A painter sets paint flow by moving the rear stop of a valve needle over 4 mm, by hand, in steps that can be felt and read. The part for this screws into a cover; its inner shoulder is the datum, distances rearward. The cover has a 16.2 mm guide bore from 0 to 5.2, then M18 x 1 from 7.2 to 16. A sprung 3 mm ball presses inward at 2.6, 7° clockwise of one of the dial's ticks as seen from the rear.

Fully out, a snap ring of 1.6 mm wire for a 16 mm shaft must rest against the shoulder from the front. A pad, 11.3 mm in diameter, carries the valve's spring and stop, and needs its seat at 34.8; the load on it reaches 352 N rearward. Around the rear is a dial with 18 ticks and a 25.5 mm mouth that ends at 22.2. Gloves and solvent are normal. 1,500 are needed yearly.

With a pitch of 1 mm, four turns cover the 4 mm. Eighteen flutes in the barrel, each 0.4 mm deep, match the dial's ticks and make one click 0.056 mm of needle travel. They run 11.6 mm along the barrel, so the ball stays in them at both ends of the range.

The knob is turned from 6061 and anodised. A bore of 11.5 mm takes the pad and spring, and its floor is 38 mm deep, which puts the pad's seat at 34.8 with the knob out. The snap ring has a rounded groove near the inner end and keeps the knob from being screwed right out.

The narrowest section between floor and thread is the relief groove, 16.5 over 11.5 mm: 352 N / 110 mm² = 3.2 MPa. The head is 25 mm, stays behind the dial even when screwed in, and has 80 straight ribs for a gloved hand. A notch in its rear face is the pointer.

The model, in build123d:

```python
"""Flow knob. Origin at its inner end, X rearward; with the knob fully out, the cover's shoulder is at x = 3.2."""

from build123d import *

AFT = (1, 0, 0)
EDGE = 0.3  # broken edge
LEAD = 0.6  # lead-in of threads and bores
RELIEF = 2
COVER_TURN = -7
KNOB_THREAD = 18
CLICKS = 18
TICK_DEPTH = 0.25
STOP_WIRE = 1.6
STOP_X = 2.4
KNOB_D, KNOB_L, KNOB_HEAD_X, KNOB_BEVEL = 25, 41.6, 29.7, 0.7
KNURLS, KNURL_ROOT_D, KNURL_GAP, KNURL_FLOOR = 80, 23.65, 0.76, 0.2  # the knurl's ribs are hobbed
BARREL_D, KNOB_THREAD_X, KNOB_NECK_X, KNOB_NECK_D = 16, 13.2, 23.8, 23
FLUTE_D, FLUTE_DEPTH, FLUTE_END = 4, 0.4, 11.6
KNOB_BORE, KNOB_FLOOR = 11.5, 38
POINTER_FROM, POINTER_TO, POINTER_TURN = 7, 11, -COVER_TURN  # read against the dial's ticks; turned from a flute as the tick is from the ball
KNOB_FRONT = [
    (0, BARREL_D - 2 * LEAD), (LEAD, BARREL_D), (KNOB_THREAD_X, BARREL_D), (KNOB_THREAD_X, KNOB_THREAD - 2 * LEAD), (KNOB_THREAD_X + LEAD, KNOB_THREAD),
    (KNOB_NECK_X, KNOB_THREAD), (KNOB_NECK_X, KNOB_NECK_D - 2 * EDGE), (KNOB_NECK_X + EDGE, KNOB_NECK_D), (KNOB_HEAD_X, KNOB_NECK_D), (KNOB_HEAD_X + KNOB_BEVEL, KNOB_D)]
KNOB_REAR = [(KNOB_L - KNOB_BEVEL, KNOB_D), (KNOB_L, KNOB_D - 2 * KNOB_BEVEL)]
KNOB_INSIDE = [(KNOB_FLOOR, KNOB_BORE), (LEAD, KNOB_BORE), (0, KNOB_BORE + 2 * LEAD)]
KNOB_RELIEF = (KNOB_NECK_X - RELIEF, RELIEF, KNOB_THREAD - 1.5)


def section(points):
    """Half section of a turned shape, from (x, diameter) or (x, diameter, corner radius)."""
    with BuildSketch() as half:
        with BuildLine():
            Polyline([(p[0], p[1] / 2) for p in points], close=True)
        make_face()
        for x, d, radius in (p for p in points if len(p) == 3):
            fillet(half.vertices().sort_by_distance((x, d / 2))[0], radius)
    return half.sketch


def solid(points):
    """The same for a shape that is closed on the axis."""
    return section([(points[0][0], 0), *points, (points[-1][0], 0)])


def groove(x, width, root, outer=40):
    return section([(x, root), (x + width, root), (x + width, outer), (x, outer)])


def serration(x, outer, root, gap, floor, count):
    """The gaps of a straight serration, across the axis at x."""
    with BuildSketch(Plane.YZ.offset(x)) as gaps:
        with PolarLocations(0, count):
            Polygon((root / 2, -floor / 2), (outer / 2, -gap / 2), (outer / 2 + 1, -gap / 2), (outer / 2 + 1, gap / 2), (outer / 2, gap / 2), (root / 2, floor / 2), align=None)
    return gaps.sketch


with BuildPart() as knob:
    revolve(solid(KNOB_FRONT + KNOB_REAR), Axis.X)
    revolve(solid(KNOB_INSIDE), Axis.X, mode=Mode.SUBTRACT)
    revolve(groove(*KNOB_RELIEF), Axis.X, mode=Mode.SUBTRACT)
    with Locations(Plane.YZ.offset(STOP_X)):
        Torus(BARREL_D / 2 + 0.1, STOP_WIRE / 2 + 0.1, mode=Mode.SUBTRACT)  # groove for DIN 7993 A16
    with BuildSketch(Plane.YZ):  # the detent's flutes
        with PolarLocations(BARREL_D / 2 - FLUTE_DEPTH + FLUTE_D / 2, CLICKS, start_angle=90):
            Circle(FLUTE_D / 2)
    extrude(amount=FLUTE_END, mode=Mode.SUBTRACT)
    extrude(serration(KNOB_HEAD_X, KNOB_D, KNURL_ROOT_D, KNURL_GAP, KNURL_FLOOR, KNURLS), KNOB_L - KNOB_HEAD_X, dir=AFT, mode=Mode.SUBTRACT)
    with BuildSketch(Plane.XY.rotated((POINTER_TURN, 0, 0)).offset(POINTER_FROM)):
        Polygon((KNOB_L - TICK_DEPTH, 0), (KNOB_L, -TICK_DEPTH), (KNOB_L, TICK_DEPTH), align=None)
    extrude(amount=POINTER_TO - POINTER_FROM, mode=Mode.SUBTRACT)

result = knob.part
```
